The outer skin of a charging robot's head, outdoors, IP65, 120 a year. The payload runs through a frame inside; the skin takes knocks.

Datum: centre of the neck's rim; f forward, u up, x sideways. The neck is 166 mm across, its axis leaning 35° forward. A rubber cuff, 160.3 mm across, enters it by 8 mm. A mounting disc's far face lies 28 mm up that axis, with holes for M4 at (±62, ±27).

The front plate, 156 wide and 139 high, closes f 137 from u 38 to 177; its lip is 4 deep, 2.9 inside the outline. A plug mount, 68 square, sits behind it at u 136.

Fit a camera pod, 58 × 40, facing forward at u −7 to 33; ring lights, 58/38 across, on both sides at f 33, u 88, their floors at x ±66; and a lamp with a 12 mm stem under the chin at f 126, u 34.

The head turns from a round neck into a wide front, curved in two directions. Sheet cannot follow that, and a die-casting tool does not pay at 120 a year. I sand-cast it in A356 with a 4 mm wall, which fills reliably and stands knocks. At the throat the sections slant, so a hollow set in by 4 mm along them would leave only about 2.5 mm square to the skin, beside the camera opening just under the crease. The opening itself reaches 2.2 mm above the crease, into the chin, and its top edge would be only 1.4 mm thick. So the hollow is set in further there, by 7.5 mm at the crease. That is 6.8 mm of height, less the opening's 2.2 mm, and both places keep 4 mm or more. The thicker throat comes within about 1 mm of the inner frame's two cheeks, at f 81, u 4. I ask the frame's designer to chamfer those corners by 3 mm, which leaves about 2 mm.

Neck and snout blend smoothly at the back and meet in a crease at the throat.

Sand casting is too coarse for the fits, so these are milled. The neck is bored to 160.6 mm for the cuff. Four lugs inside, each 12 mm wide, have 10 mm pads that stand 1.5 mm proud, so only the pads are cut; each takes an M4 screw from the disc. The front rim has a rebate 5 mm deep that leaves 2.5 mm of wall.

The camera opening and the ring grooves have 0.2 mm of play for sealant. Behind the grooves the casting is thickened inward to keep 4 mm. A small flat pad under the chin seats the lamp, with a 12.1 mm hole.

CAD program (build123d, mm):

```python
"""Head shell. The centre of the neck's rim lies at y = -271, z = 1200, and forward is -y: f = -271 - y, u = z - 1200."""

import functools
import math
from build123d import *

ARM_X = 420
WRIST_AT = (-249, 1169)
WRIST_LEANS = (10, 35)
SHELL_R = 82.5
SLEEVE_T = 3
GLUE = 0.15
SLEEVE_R = SHELL_R + GLUE + SLEEVE_T
CUFF = 8
NECK, NECK_R, NECK_BORE_R, HEAD_T = (-271, 1200), 83, 80.3, 4
HEAD_ROWS = [(-218, 1280, -352, 1177, 83, 2.1, 2.1), (-253, 1328, -361, 1205, 81.5, 2.2, 2.5), (-305, 1365, -367, 1231, 80, 2.25, 3),
             (-340, 1375, -380, 1234, 79, 2.3, 2.9), (-374, 1378, -393, 1236, 78.3, 2.4, 2.85), (-408, 1377, -408, 1238, 78, 2.4, 2.8)]
CREASE = 2  # the row in which neck and snout meet: smoothly at the back, in a crease at the throat
# How much further the hollow is set in at the throat, from the neck's row on: the sections slant there, and the camera's opening cuts into the chin
THROAT_IN = (0, 0.2, 1, 3.5, 0, 0, 0)
RING, RING_D, RING_FLOOR = (-304, 1288), (58, 38), 66
LUG_PAD, FACE_REBATE, BEDDING = (10, 1.5), (2.5, 5), 0.2
POD_CORNER_R = 6.5  # under the chin, as round as the cutter leaves its opening
POD_W, POD_Z, POD_Y, POD_R = 58, (1193, 1233), (-372, -352), 24
LAMP_Y, LAMP_Z, LAMP_D, LAMP_STEM_D = -397, 1234, 18, 12
WRIST = dict(at=WRIST_AT, leans=WRIST_LEANS, rollers=(43.5, 41.5), bearing="6203", r=28, caps=24, drum=None, buffer=30, range=(-70, 20), speed=15,
             lanes=(0,), gap=22)
ROLLER_R = 12.5
DISC_T = 12
SHELL_SCREWS = (62, 27)
LUG_INSIDE = 56
HEAD_LUG = (12, 10)
HEAD_DISC = dict(joint=WRIST, side=1, through=(), ends=WRIST["lanes"], slant=0, tube=None)
LOW, HIGH = (Align.CENTER, Align.CENTER, Align.MIN), (Align.CENTER, Align.CENTER, Align.MAX)
X, Y, Z = Vector(1, 0, 0), Vector(0, 1, 0), Vector(0, 0, 1)
SIDES = (-1, 1)


def sin(degrees):
    return math.sin(math.radians(degrees))


def cos(degrees):
    return math.cos(math.radians(degrees))


def tan(degrees):
    return math.tan(math.radians(degrees))


def leaning(point, lean, x=0):
    """The frame at (y, z) whose z leans toward the car."""
    return Location((x, *point), (lean, 0, 0))


def rod(d, z0, z1, places=((0, 0),), plane=Plane.XY, mode=Mode.ADD):
    """Cylinders that stand on a plane, between two heights."""
    with Locations(*[plane.location * Pos(x, y, min(z0, z1)) for x, y in places]):
        Cylinder(d / 2, abs(z1 - z0), align=LOW, mode=mode)


def both(*points):
    """Each (x, y) and its mirror images in both axes."""
    return sorted({(i * x + 0, j * y + 0) for x, y in points for i in SIDES for j in SIDES})


def facing(point, way):
    """The frame at a point whose z looks that way."""
    return Plane(point, x_dir=Y if abs(way.X) > 0.5 else X, z_dir=way).location


def drill(d, depth, points, way):
    """Holes from points on a face that looks that way."""
    with Locations(*[facing(point, way) for point in points]):
        Cylinder(d / 2, depth, align=HIGH, mode=Mode.SUBTRACT)


def slab(outline, plane, thickness, mode=Mode.ADD):
    """A sketch laid on a plane and extruded along its normal."""
    extrude(plane * outline, abs(thickness), dir=plane.z_dir * math.copysign(1, thickness), mode=mode)


def turned(profile, axis=Axis.Z, mode=Mode.ADD):
    """A body of revolution from (radius, place along the axis) points."""
    points = [(r, 0, z) if axis == Axis.Z else (z, r, 0) for r, z in profile]
    revolve(Face(Wire.make_polygon(points)), axis, mode=mode)


def head_section(row, under=0, beyond=0, throat_in=0):
    """A section of the head: an oval, so far under the skin, from its back to its throat, where it can lie further in."""
    back, throat = Vector(0, *row[:2]), Vector(0, *row[2:4])
    toward = (back - throat).normalized()
    middle = (back + throat) / 2 + Vector(1, 0, 0).cross(toward) * beyond
    wide, deep, points = row[4] - under, (back - throat).length / 2 - under, []
    for angle in range(0, 360, 15):
        n = row[5] if angle < 180 else row[6]
        r = (abs(sin(angle)) ** n + abs(cos(angle)) ** n) ** (-1 / n)
        points.append(middle + Vector(wide * r * cos(angle), 0, 0) + toward * (deep - throat_in * (angle > 180)) * r * sin(angle))
    points = points[6:] + points[:6]
    return Wire([Edge.make_spline(points, periodic=True, parameters=list(range(len(points) + 1)))])


NECK_ROW = (NECK[0] + NECK_R * cos(WRIST_LEANS[1]), NECK[1] + NECK_R * sin(WRIST_LEANS[1]),
            NECK[0] - NECK_R * cos(WRIST_LEANS[1]), NECK[1] - NECK_R * sin(WRIST_LEANS[1]), NECK_R, 2, 2)


@functools.cache
def head_body(under=0):
    """The head's skin, or the room so far under it, which runs past both open ends."""
    rows = [NECK_ROW, *HEAD_ROWS]
    beyond = [-0.5 * bool(under)] + [0] * (len(rows) - 2) + [0.5 * bool(under)]
    sections = [head_section(row, under, b, further * bool(under)) for row, b, further in zip(rows, beyond, THROAT_IN)]
    return Solid.make_loft(sections[:CREASE + 2]).fuse(Solid.make_loft(sections[CREASE + 1:]))


def pod_outline(grow=0):
    """The camera pod seen from the car, as (x, z)."""
    with BuildSketch() as outline:
        with Locations((0, sum(POD_Z) / 2)):
            Rectangle(POD_W + 2 * grow, POD_Z[1] - POD_Z[0] + 2 * grow)
        for end, radius in ((0, POD_R), (-1, POD_CORNER_R)):
            fillet(outline.vertices().group_by(Axis.Y)[end], radius + grow)
    return outline.sketch


def fork_height(joint, side):
    """From the pivot to the face of the disc below (0) or above (1) it."""
    return joint["rollers"][side] + ROLLER_R


def fork_frame(joint, side):
    """At the pivot, with z pointing from that side's disc to the pivot."""
    return leaning(joint["at"], joint["leans"][side] + 180 * side, ARM_X)


def disc_frame(disc):
    return fork_frame(disc["joint"], disc["side"]) * Pos(0, 0, -fork_height(disc["joint"], disc["side"]))


HEAD_FLOOR = Plane(Pos(-ARM_X, 0, 0) * disc_frame(HEAD_DISC) * Pos(0, 0, -DISC_T))
NECK_PLANE = Plane(leaning(NECK, WRIST_LEANS[1]))


def head_hollow(stock=0, bore_stock=0):
    """The room in the head, less a collar for the boot's cuff, four lugs and the walls of the ring lights' grooves; it opens at the neck, the face and the camera.
    As cast, it leaves stock on the lugs' pads, in the collar and round the camera's opening."""
    with BuildPart() as fittings:
        rod(2 * NECK_R + 20, -1, CUFF, plane=NECK_PLANE)
        for x, y in both((LUG_INSIDE + 20, SHELL_SCREWS[1])):
            with Locations(HEAD_FLOOR.location * Pos(x, y, -LUG_PAD[1])):
                Box(40, HEAD_LUG[0], HEAD_LUG[1] - LUG_PAD[1], align=HIGH)
        rod(LUG_PAD[0], -LUG_PAD[1], stock, both(SHELL_SCREWS), HEAD_FLOOR)
        for side in SIDES:
            add(ring_body(side, RING_FLOOR - HEAD_T, HEAD_T))
    with BuildPart() as room:
        add(head_body(HEAD_T))
        add(fittings.part, mode=Mode.SUBTRACT)
        rod(2 * (NECK_BORE_R - bore_stock), -1, CUFF + 1, plane=NECK_PLANE)
        slab(pod_outline(BEDDING - stock), Plane.XZ.offset(-POD_Y[1] - 15), 50)
    return room.part


def head_outside():
    """With a pad for the face lamp."""
    with BuildPart() as part:
        add(head_body())
        rod(LAMP_D + 1, LAMP_Z, LAMP_Z + 5, [(0, LAMP_Y)])
    return part.part


def face_rebate():
    return Face(head_section(HEAD_ROWS[-1], FACE_REBATE[0]))


def ring_body(side, floor, grow=0, draft=0):
    """A ring on one side of the head, from a floor outward."""
    with BuildPart() as part:
        turned([(d / 2 + way * (grow - (SLEEVE_R - x) * tan(draft)), side * x) for d, way in zip(RING_D, (1, -1)) for x in (floor, SLEEVE_R)[::way]], Axis.X)
    return Pos(0, *RING) * part.part


with BuildPart() as part:
    add(head_outside())
    add(head_hollow(), mode=Mode.SUBTRACT)
    extrude(face_rebate(), FACE_REBATE[1], dir=Y, mode=Mode.SUBTRACT)
    rod(4, -HEAD_LUG[1], 0, both(SHELL_SCREWS), HEAD_FLOOR, Mode.SUBTRACT)
    drill(LAMP_STEM_D + 0.1, 10, [(0, LAMP_Y, LAMP_Z)], -Z)
    for side in SIDES:
        add(ring_body(side, RING_FLOOR, BEDDING), mode=Mode.SUBTRACT)
        drill(4.5, HEAD_T, [(side * RING_FLOOR, RING[0], RING[1] - sum(RING_D) / 4)], X * side)

result = part.part
```
